This shaft carries the hand's turn into a spring-driven switch. Depths run from the switch's back face; angles are seen from the front, 0° to the right. ON is 90° clockwise of OFF.
- Bearings: 12.5 mm bore at 0 to 3.1, 12.3 mm at 59 to 61.
- It pushes a loose cam (bore 12.75) through two blocks at radii 7.5 to 10.2, depth 18.6 to 22.5. In OFF they span 27° to 75° and 207° to 255°. Free play 52°, 5° of it ahead in OFF.
- Frame stops at radii 9.5 to 13.5, depth 53.5 to 60, lie 3 mm beyond the 0° and -90° lines.
- At depth 33 the shaft crosses a passage 16.1 wide, in a part that rocks 22.5° either way. Its flared walls then leave 14.9 for the shaft.
- With welded contacts a peg stands at radii 11 to 15, depth 19 to 21, its flank at -37°. The shaft must stop there, 17° before OFF.
- A 6 mm square shaft enters at depth 84 and may slide to the back.
- A hub and a clamp ring, flats 10.45 and 10.2 apart, sit at 64.7 to 84. In OFF their flats lie above and below the axis, and an M3 screw enters from below, at -90°, at depth 80.5.
- 4.5 N m; 30,000 a year.

Dogs, finger, tooth and flats on one hollow shaft suit zinc die casting at 30,000 a year.

Two dogs, each 80° wide, leave 180 - 48 - 80 = 52° of play between the cam's blocks. At 4.5 N m each carries 4,500 / (2 x 8.9) = 253 N on about 10 mm², or 25 MPa.

A finger reaches radius 16 with its leading edge at -20° in OFF, so it meets a stuck peg at -37°, 17° early. A tooth 6 mm wide, out to radius 13.5, meets the frame's stops.

The body is 14.5 mm at its thickest, inside the 16.1 x cos 22.5° = 14.9 mm that the passage leaves when it has rocked. Its bore starts at 10 mm, so the square shaft, 8.5 mm across corners, can slide to the back. Only the front 23 mm is square, 6.1 mm across. It is cast small and broached, because the draft of a core would add almost 0.5 mm of play over that length.

Flats on the nose key the hub and the ring, and a 3.4 mm hole through one flat lets the screw reach the square shaft.

CAD program (build123d, mm):

```python
"""Control shaft."""

from build123d import *

WALL = 2
DRAFT = 0.6
FRAME_D = 61
NOSE_D = 84
HUB_Z = 64.7  # back of the indicator hub
CAM_R = 16
DOG_R, DOG_Z, DOG_H, DOG, FINGER = 10.3, 18.7, 3.8, (-100, -20), 30
LIMIT_R = 13.5
LIMIT_W = 6
LIMIT_Z = 53.5
COLLAR_L = 7
SQUARE_BORE = 6.1
CUT = Mode.SUBTRACT
SIDES = (1, -1)


def rect(x0, x1, y0, y1):
    return [(x0, y0), (x1, y0), (x1, y1), (x0, y1)]


def sector(r, start, end):
    """A face between two rays."""
    with BuildSketch() as sketch:
        with BuildLine():
            arc = CenterArc((0, 0), r, start, end - start)
            Polyline(arc @ 1, (0, 0), arc @ 0)
        make_face()
    return sketch.face()


def outline(corners):
    """A face from corners (x, y) or (x, y, radius)."""
    with BuildSketch() as sketch:
        Polygon([c[:2] for c in corners], align=None)
        for x, y, radius in (c for c in corners if len(c) == 3):
            fillet(sketch.vertices().sort_by_distance((x, y, 0))[0], radius)
    return sketch.face()


def pad(shape, z0, z1, mode=Mode.ADD, taper=DRAFT):
    """A pad or pocket from z0 that narrows toward z1 by its draft."""
    face = outline(shape) if isinstance(shape, list) else shape
    solid = Solid.extrude(Pos(Z=z0) * face, (0, 0, z1 - z0))
    walls = [f for f in solid.faces() if abs(f.normal_at().Z) < 0.5]
    add(solid.draft(walls, Plane((0, 0, z0), z_dir=(0, 0, z1 - z0)), taper) if taper else solid, mode=mode)


def post(d, z0, z1, mode=Mode.ADD, taper=DRAFT):
    """A round pad or pocket."""
    pad(Face(Wire.make_circle(d / 2)), z0, z1, mode, taper)


def rod(d, y, z, x0, x1, mode=Mode.ADD):
    """A pin or hole along X."""
    add(Solid.make_cylinder(d / 2, abs(x1 - x0), Plane((x0, y, z), z_dir=(x1 - x0, 0, 0))), mode=mode)


bore = SQUARE_BORE
taper = 0

shoulder = FRAME_D - WALL - 0.2
with BuildPart() as shaft:
    post(12.6, DOG_Z, 0.2)
    post(14.5, DOG_Z, shoulder)
    post(12.05, shoulder, NOSE_D)
    with Locations(Rot(), Rot(Z=180)):
        pad(sector(DOG_R, *DOG), DOG_Z, DOG_Z + DOG_H, taper=1)
    pad(sector(CAM_R, DOG[1] - FINGER, DOG[1]), DOG_Z, DOG_Z + 2.5, taper=1)  # meets the peg of welded contacts, so that the handle cannot show OFF
    pad(rect(4, LIMIT_R, -LIMIT_W / 2, LIMIT_W / 2), LIMIT_Z, shoulder)  # limiter tooth
    for s in SIDES:
        pad(rect(-6, 6, s * 4.9, s * 8), NOSE_D, HUB_Z - 0.1, CUT)  # flats that key the indicator hub and the collar
    post(10, 0.2, FRAME_D, CUT)
    pad(Face.make_rect(bore, bore), NOSE_D, FRAME_D, CUT, taper)  # broached for the 6 mm square shaft
    with Locations(Rot(Z=-90)):
        rod(3.4, 0, NOSE_D - COLLAR_L / 2, 0, 8, CUT)

result = shaft.part
```
